Under the removable cover of a wall-hung treat camera, this shell carries the camera, speaker and treat mechanism, and takes 150 N from a dog's paws on top. From the bottom middle of the wall face (x right, y up, z forward), it meets a 150 by 233 mm back at z 10 with 2.9 mm screws at x ±68.3, y 37 and 215; the cover's inner face lies 2.2 mm inside an outer form with 2° draft and a front bowed to z 107.5; behind z 70 the cover ends at y 32.5, and below that this shell's own base is the outside; the cover's two side latches, 17 mm wide at y 49.5, reach back past z 10 and, when pressed, 7 mm in from its inner face; the mechanism's three bosses end at z 90 at (−49, 107), (14, 102) and (−34, 57); its treat chute ends at z 81, x −56 to −13, y 20 to 46.5; a 40 mm speaker faces forward at (17.5, 37.5), z 82; and the lens axis passes y 158.5, z 89.5, tilted 10° down. There the cover's front sinks to a 46 mm opening, in a 2.2 mm wall that flares forward at 18° to the axis. Round that axis, a bezel and a lamp board in front of the shell and a camera holder behind it, whose 26 mm hood passes forward, are joined through the shell by three 2.2 mm screws and a 2 mm peg, all 17.1 mm from the axis. Treats are poured in from above by hand, and 30,000 are needed a year.

This is a bowed shell of 2 mm ABS, injection moulded and drawn forward. The cover slides on ribs 0.9 mm high, three on each side and six on top, with 0.3 mm of play. Under the paws it settles on the top ribs.

The fill opening between those ribs is 69 mm wide at the rear rim and runs from there to z 52. It is open at the rear, so the mould needs no slide for it.

Case screws sit in flutes along the sides, and mechanism screws in wells in the front. Both are open forward, for the driver and for the mould. The treat outlet is a short tube that reaches back to the chute, with a low bead round its mouth.

The speaker rests on a ring of 18 to 19.8 mm radius. Grille holes wholly inside that ring go through; the others are blind, so the pattern continues without opening the case.

CAD program (build123d, mm):

```python
"""Inner body."""

import math
from functools import cache
from build123d import *

WIDTH, HEIGHT, DEPTH = 150, 233, 107.5
BOW_R, BOW_Y = 232, 105  # the front is one arc, deepest at this height
EDGE_R, DRAFT = 10, 2
SEAM = 10  # depth at which the cover meets the back housing
GAP = 0.3  # between mouldings that slide past each other
WALL = 2
SKIRT_Y, CHIN_Z, CHIN_R = 32.5, 70, 6  # the notch that bares the black base
LENS_Y, LENS_Z, LENS_TILT = 158.5, 89.5, 10
DISH_R = 23
DISH_FLARE = 18
LATCH_Y = 49.5
LEAF_W = 17
BODY_INSET, RIB_H = 3.4, 0.9
SIDE_RIB_Y, SIDE_RIB_END = (81, 142, 202), 50
TOP_RIB_X, TOP_RIB_END = (45, 53, 61), 35
FILL_W, FILL_END, FILL_R = 70, 52, 16
FLUTE_X, FLUTES_Y = 65, ((33.2, 64), (211, 219))  # side flutes for the latches and the case screws
CASE_SCREWS = [(side * 68.3, y) for side in (-1, 1) for y in (37, 215)]
OUTLET_X, OUTLET_Y, OUTLET_BEAD, BEAD_BLEND = (-55.5, -13.5), (20, 46.5), 2.6, 0.6
GRILLE, GRILLE_PITCH, GRILLE_RISE, GRILLE_HOLE, GRILLE_ROW = (17.5, 37.5), 5.1, 4.5, 3, 10
SPEAKER_Z, SPEAKER_SEAT, SPEAKER_SCREW_R = 82, (18, 19.8), 22.6
SEAT_Z = -4.5  # floor of the dish, along the lens axis
FRONT_Z = 79
MOUNT_SCREWS, MOUNT_Z = [(-49, 107), (14, 102), (-34, 57)], 90
HOOD_R = 13
RING_SCREW_R = 17.1
KEY_ANGLE, KEY_D = 171, 2  # the bezel's peg, which clocks lamp board, inner body and holder
CAMERA_PITCH = 28
BIG, SMALL = 2.9, 2.2  # screws for plastics
PILOT, CLEAR, BOSS = {BIG: 2.3, SMALL: 1.75}, {BIG: 3.2, SMALL: 2.5}, {BIG: 5.8, SMALL: 4.6}
SPEAKER_RIM_H = 0.7
ON_BASE = (Align.CENTER, Align.CENTER, Align.MIN)


def tan(angle):
    return math.tan(math.radians(angle))


def polar(radius, angles, about=(0, 0)):
    return [(about[0] + radius * math.cos(math.radians(a)), about[1] + radius * math.sin(math.radians(a))) for a in angles]


LENS = Location((0, LENS_Y, LENS_Z), (LENS_TILT, 0, 0))
RING_SCREWS, RING_KEY = polar(RING_SCREW_R, (90, 210, 330)), polar(RING_SCREW_R, [KEY_ANGLE])
SPEAKER_SCREWS = polar(SPEAKER_SCREW_R, (90, 210, 330), GRILLE)
CAMERA_SCREWS, CAMERA_PEGS = ([(u * CAMERA_PITCH / 2, v * CAMERA_PITCH / 2) for u in (-1, 1)] for v in (1, -1))
SPEAKER_BOSS_Z = SPEAKER_Z - SPEAKER_RIM_H - 0.3  # 0.2 under the rim, so that the screws press the gasket


def patch(x, y, radius=0):
    """A rectangle from x[0] to x[1] and from y[0] to y[1]."""
    with BuildSketch() as outline:
        with Locations((sum(x) / 2, sum(y) / 2)):
            Rectangle(abs(x[1] - x[0]), abs(y[1] - y[0]))
        if radius:
            fillet(outline.vertices(), radius)
    return outline.sketch


def discs(spots, diameter):
    with BuildSketch() as outline:
        with Locations(*spots):
            Circle(diameter / 2)
    return outline.sketch


def grown(sketch, amount):
    with BuildSketch() as outline:
        for face in sketch.faces():
            add(Face(face.outer_wire().offset_2d(amount, kind=Kind.INTERSECTION)) if amount else face)
    return outline.sketch


def drafted(sketch, start, end, draft=1):
    """The sketch at depth start, extruded to depth end. It narrows on the way by the draft, or widens by a negative one."""
    if draft < 0:
        return drafted(grown(sketch, abs(end - start) * tan(-draft)), end, start, -draft)
    with BuildPart() as prism:
        extrude(sketch, abs(end - start), dir=(0, 0, 1), taper=draft)
        if end < start:
            mirror(about=Plane.XY, mode=Mode.REPLACE)
    return prism.part.moved(Pos(0, 0, start))


def across(sketch, x=(-WIDTH, WIDTH)):
    """A side view, drawn in depth and height, extruded from x[0] to x[1]."""
    with BuildPart() as prism:
        extrude(Plane.ZY.offset(-x[0]) * sketch, x[1] - x[0], dir=(1, 0, 0))
    return prism.part


def pilots(spots, screw, start, end):
    """Holes in which screws cut their thread, with a lead-in at start."""
    with BuildPart() as holes:
        add(drafted(discs(spots, PILOT[screw]), start, end, 0.6))
        add(drafted(discs(spots, PILOT[screw] + 0.6), start, start + math.copysign(0.4, end - start), 45))
    return holes.part


@cache
def skin(inset):
    """The outer form, less inset all round."""
    half = WIDTH / 2 + SEAM * tan(DRAFT) - inset
    with BuildPart() as form:
        with BuildSketch():
            with Locations((0, HEIGHT / 2)):
                Rectangle(2 * half, HEIGHT - WIDTH + 2 * half)
        extrude(amount=DEPTH + 1, taper=DRAFT)
        with Locations((0, BOW_Y, DEPTH - BOW_R)):
            Cylinder(BOW_R - inset, 2 * WIDTH, rotation=(0, 90, 0), mode=Mode.INTERSECT)
        fillet([edge for edge in form.edges() if edge.center().Z > 1], EDGE_R - inset)
    return form.part


def dish(grow, floor):
    """The cone round the lens axis, from its floor outward."""
    radius = DISH_R + grow / math.cos(math.radians(DISH_FLARE))
    with BuildPart() as cone:
        with Locations(LENS * Pos(0, 0, floor)):
            Cone(radius + floor * tan(DISH_FLARE), radius + 40 * tan(DISH_FLARE), 40 - floor, rotation=(0, 0, 90), align=ON_BASE)
    return cone.part


def skirt_notch(inset):
    """Where the cover leaves the base bare."""
    top, chin = SKIRT_Y - inset, CHIN_Z - inset
    with BuildSketch() as side:
        Polygon((-SEAM, -20), (chin, -20), (chin, top - (chin - SEAM) * tan(DRAFT)), (-SEAM, top + 2 * SEAM * tan(DRAFT)), align=None)
        fillet(side.vertices().group_by(Axis.X)[-1].sort_by(Axis.Y)[-1], CHIN_R - inset)
    return across(side.sketch)


def behind(depth):
    return drafted(patch((-WIDTH, WIDTH), (-HEIGHT, 2 * HEIGHT)), -DEPTH, depth, 0)


def flutes(grow):
    """Grooves along the inner body's sides, open to the front."""
    return [drafted(patch((side * (FLUTE_X - grow), side * WIDTH), (low - grow, high + grow)), SEAM + WALL - grow, DEPTH, -DRAFT)
            for side in (-1, 1) for low, high in FLUTES_Y]


def outlet(grow):
    return drafted(grown(patch(OUTLET_X, OUTLET_Y), grow), FRONT_Z + WALL + (0.1 if grow else -1), DEPTH, -1)


def wells(grow):
    """Wells in the inner body's front for the screws that hold the chassis."""
    return drafted(discs(MOUNT_SCREWS, 6.4 + 2 * grow), MOUNT_Z + WALL - grow, DEPTH, -1)


def body_form(inset, grow):
    """The inner body's outside, less inset, with its hollows widened by grow."""
    with BuildPart() as base:
        add(skin(inset))
        add(skirt_notch(GAP + inset), mode=Mode.INTERSECT)
    with BuildPart() as form:
        add([skin(BODY_INSET + inset), base.part])
        add([dish(BODY_INSET + grow, SEAT_Z - grow), wells(grow), *flutes(grow)], mode=Mode.SUBTRACT)
    return form.part


def fill_hole():
    with BuildPart() as hole:
        with BuildSketch(Plane.XZ.offset(-HEIGHT)) as plan:
            half = FILL_W / 2
            Polygon((-half, 0), (half, 0), (half - FILL_END * tan(3), FILL_END), (FILL_END * tan(3) - half, FILL_END), align=None)
            fillet(plan.vertices().group_by(Axis.Y)[-1], FILL_R)
        extrude(amount=EDGE_R)
    return hole.part


def grille_holes():
    """A hexagon of holes; those outside the speaker's seat are blind."""
    spots = [(GRILLE[0] + (k - (GRILLE_ROW - abs(row) - 1) / 2) * GRILLE_PITCH, GRILLE[1] + row * GRILLE_RISE) for row in range(-3, 4) for k in range(GRILLE_ROW - abs(row))]
    through = [spot for spot in spots if math.dist(spot, GRILLE) < SPEAKER_SEAT[0] - GRILLE_HOLE / 2 - GAP]
    with BuildPart() as holes:
        add(drafted(discs([spot for spot in spots if spot not in through], GRILLE_HOLE), SPEAKER_Z, DEPTH, 0))
        add(skin(BODY_INSET + 0.9), mode=Mode.SUBTRACT)
        add(drafted(discs(through, GRILLE_HOLE), SPEAKER_Z + 1, DEPTH, 0))
    return holes.part


@cache
def make_inner_body():
    with BuildPart() as speaker_seat:
        add(drafted(discs([GRILLE], 2 * SPEAKER_SEAT[1]), SPEAKER_Z, DEPTH, -0.5))
        add(drafted(discs([GRILLE], 2 * SPEAKER_SEAT[0]), SPEAKER_Z, DEPTH, 0.5), mode=Mode.SUBTRACT)
        add(drafted(discs(SPEAKER_SCREWS, BOSS[SMALL]), SPEAKER_BOSS_Z, DEPTH, -0.5))
        for angle in (90, 210, 330):
            with Locations(Location((*GRILLE, 0), (0, 0, angle))):
                add(drafted(patch((SPEAKER_SEAT[1] - 1, SPEAKER_SCREW_R - 1), (-1.2, 1.2)), SPEAKER_Z + GAP, DEPTH, -0.5))
    with BuildPart() as room:
        add(body_form(WALL, WALL))
        add([outlet(WALL - 0.2), speaker_seat.part], mode=Mode.SUBTRACT)
    with BuildPart() as ribs:  # the cover slides on them
        for y in SIDE_RIB_Y:
            add(drafted(patch((-WIDTH, WIDTH), (y - 1.1, y + 1.1)), 0, SIDE_RIB_END, 0.5))
        for x in (side * x for x in TOP_RIB_X for side in (-1, 1)):
            add(drafted(patch((x - 1, x + 1), (HEIGHT - 8, HEIGHT + 5)), 0, TOP_RIB_END, 0.5))
        add(skin(BODY_INSET - RIB_H), mode=Mode.INTERSECT)
    with BuildPart() as bead:  # round the outlet
        add(drafted(grown(patch(OUTLET_X, OUTLET_Y, 1), OUTLET_BEAD), FRONT_Z + WALL + 1, DEPTH))
        add(skin(BODY_INSET - RIB_H), mode=Mode.INTERSECT)
        fillet(bead.faces().sort_by(Axis.Z)[-1].edges(), BEAD_BLEND)
    with BuildPart() as body:
        add([body_form(0, 0), ribs.part, bead.part])
        add([room.part, behind(SEAM)], mode=Mode.SUBTRACT)
        add([outlet(0), fill_hole(), grille_holes()], mode=Mode.SUBTRACT)
        for side in (-1, 1):  # the latches' barbs pass here
            add(drafted(patch((side * (FLUTE_X + 0.5), side * WIDTH), (LATCH_Y - LEAF_W / 2 - 0.5, LATCH_Y + LEAF_W / 2 + 0.5)), 0, SEAM + 3, 0), mode=Mode.SUBTRACT)
        add(drafted(discs(CASE_SCREWS, CLEAR[BIG]), 0, SEAM + 3, 0), mode=Mode.SUBTRACT)
        add(drafted(discs(MOUNT_SCREWS, CLEAR[BIG]), MOUNT_Z - 1, MOUNT_Z + 3, 0), mode=Mode.SUBTRACT)
        add(pilots(SPEAKER_SCREWS, SMALL, SPEAKER_BOSS_Z, SPEAKER_Z + 6), mode=Mode.SUBTRACT)
        for spots, size in (([(0, 0)], 2 * HOOD_R + 0.6), (RING_SCREWS + CAMERA_SCREWS, CLEAR[BIG]), (RING_KEY, KEY_D + 0.6)):  # for the camera holder, its screws and the bezel's peg
            with Locations(*((LENS * Pos(x, y, SEAT_Z - WALL / 2)).position for x, y in spots)):
                Cylinder(size / 2, 12, mode=Mode.SUBTRACT)
        with Locations((LENS * Pos(RING_SCREW_R - 2, 0, SEAT_Z - WALL / 2)).position):  # for the lamp board's lead
            Box(11, 10, 12, mode=Mode.SUBTRACT)
    return body.part


result = make_inner_body()
```
